The removable cover over a drone's wing ends at a fuselage frame, and rain must not run in at that seam. A foam tape, 5 mm wide and 2 mm thick, will seal against the cover's inside. It needs something to sit on.

Take the centreline and the wing's reference line as datum. The outside of the fuselage's back passes through these points, across and up: 0 and 34, 42 and 30, 64 and 18, 72 and 0 mm. The cover's inner face lies 1.3 mm inside that line. The tape should be squeezed by about a third, and is needed only above the reference line.

The frame's flat front face stands behind the seat. A wall inside the cover comes down 5.5 mm ahead of the frame. The tape presses with about 20 N in all. We build 100 aircraft a year.

The tape should shrink from 2 to about 1.3 mm. With the cover's inside 1.3 mm under the outer line, the seat belongs 2.6 mm under it. That gives an arch that follows the back and ends square at the reference line.

It is 5 mm long, the tape's own width, and leaves 0.5 mm to the wall inside the cover. It is bonded to the frame by its rear face. I make it 4.4 mm deep, because the thin edge of a shallower arch would be awkward to glue. Over about 170 mm of arc this gives some 700 mm² of glue for 20 N.

ASA suits the damp and heat. The arch prints lying on its flat face without supports, and needs no tool.

The part in FreeCAD (millimetres):

```python
"""Seal ledge.

x runs aft from the drone's nose, y across from the centreline, z up. The wing's reference line is level, at z = 262,
the height of the wing's root leading edge; the frame's front face stands at x = 691.
"""

import math
import FreeCAD as App
import Part
from FreeCAD import Vector

SHELL = 1.2
SEAL_W = 5
SEAL_GAP = 1.4
FUSELAGE = [(10, 32, 189, 242, 3), (42, 43, 181, 255, 3.4), (100, 61, 167, 279, 4.2), (150, 71, 153, 296, 4.8), (220, 79, 133, 307, 5), (300, 82, 125, 312, 5),
            (460, 82, 123, 313, 5), (600, 80, 124, 306, 5), (700, 73, 130, 295, 5), (850, 57, 154, 280, 4.8), (1020, 41, 185, 265, 4.4), (1160, 33, 196, 256, 4),
            (1270, 29, 197, 251, 3.2), (1345, 25, 197, 247, 2), (1370, 25, 197, 247, 2)]
CROWN, LEAN = 0.06, 0.045  # the flat top and bottom fall away from the centreline
TAIL_X = 1160
SADDLE_X = 452
WING_SEAT = [(SADDLE_X, 259), (484, 250), (530, 248), (691, 251.5)]  # the cut-out under the wing
SADDLE_END = WING_SEAT[-1][0]
WING_AT = Vector(465, 0, 262)  # root leading edge


def steps(a, b, n):
    return [a + (b - a) * k / n for k in range(n + 1)]


def through(points):
    curve = Part.BSplineCurve()
    curve.interpolate(Points=points, Parameters=[float(k) for k in range(len(points))])
    return curve.toShape()


def blend(rows, x):
    """The row at station x, on curves that pass through the rows and never overshoot them."""
    k = min(max(sum(r[0] <= x for r in rows) - 1, 0), len(rows) - 2)
    rate = lambda j, i: (rows[j + 1][i] - rows[j][i]) / (rows[j + 1][0] - rows[j][0])

    def slope(j, i):
        p, q = rate(max(j - 1, 0), i), rate(min(j, len(rows) - 2), i)
        return 2 * p * q / (p + q) if p * q > 0 else 0

    h = rows[k + 1][0] - rows[k][0]
    t = (x - rows[k][0]) / h
    return [(1 + 2 * t) * (1 - t) ** 2 * rows[k][i] + t * (1 - t) ** 2 * h * slope(k, i) + t * t * (3 - 2 * t) * rows[k + 1][i] + t * t * (t - 1) * h * slope(k + 1, i)
            for i in range(1, len(rows[0]))]


def hull_point(rows, x, turn, wall=0):
    """The point of a hull at station x, turn radians round from the keel; with wall, so far inside it."""
    if wall:
        along = hull_point(rows, x + 0.1, turn) - hull_point(rows, x - 0.1, turn)
        across = hull_point(rows, x, turn + 0.001) - hull_point(rows, x, turn - 0.001)
        out = Vector(0, across.z, -across.y).normalize()
        return hull_point(rows, x, turn) - out * (wall * math.hypot(1, along.dot(out) / along.x))
    half, low, top, full = blend(rows, x)
    s, c, deep = math.sin(turn), math.cos(turn), (top - low) / 2
    r = (abs(s) ** full + abs(c) ** full) ** (-1 / full)
    fall = (full - 2) / 3 * (CROWN * (r * s) ** 2 + LEAN * abs(r * s) * half / deep)
    return Vector(x, half * r * s, low + deep - deep * r * c * (1 - fall))


def stations(rows, start, end, pitch):
    """At even steps along a hull's outline."""
    xs, run = steps(start, end, 1200), [0]
    for a, b in zip(xs, xs[1:]):
        run.append(run[-1] + math.hypot(b - a, max(abs(u - v) for u, v in zip(blend(rows, a)[:3], blend(rows, b)[:3]))))
    for s in steps(0, run[-1], max(round(run[-1] / pitch), 4)):
        k = min(sum(r <= s for r in run), len(run) - 1)
        yield xs[k] - (xs[k] - xs[k - 1]) * (run[k] - s) / (run[k] - run[k - 1])


def hull(rows, start, end, wall=0, pitch=28, count=16):
    """A hull, or the room in it, between two stations."""
    rings = []
    for x in stations(rows, start, end, pitch):
        side = [hull_point(rows, x, turn, wall) for turn in steps(0, math.pi, count)]
        other = [Vector(p.x, -p.y, p.z) for p in side[::-1]]
        rings.append(Part.Wire([through(side), through(other)]))
    return Part.makeLoft(rings, True, False, False, 8)


def fuselage(wall=0):
    return hull(FUSELAGE, FUSELAGE[0][0] + 2, TAIL_X + 30, wall)


def band(start, low, outside, inside):
    """An arch under the fuselage's back, between two depths below its outside."""
    slab = Part.makeBox(SEAL_W, 400, 200, Vector(start, -200, low))
    return fuselage(outside).common(slab).cut(fuselage(inside))


result = band(SADDLE_END - SEAL_W, WING_AT.z, SHELL + SEAL_GAP, 7)
Part.show(result)
```
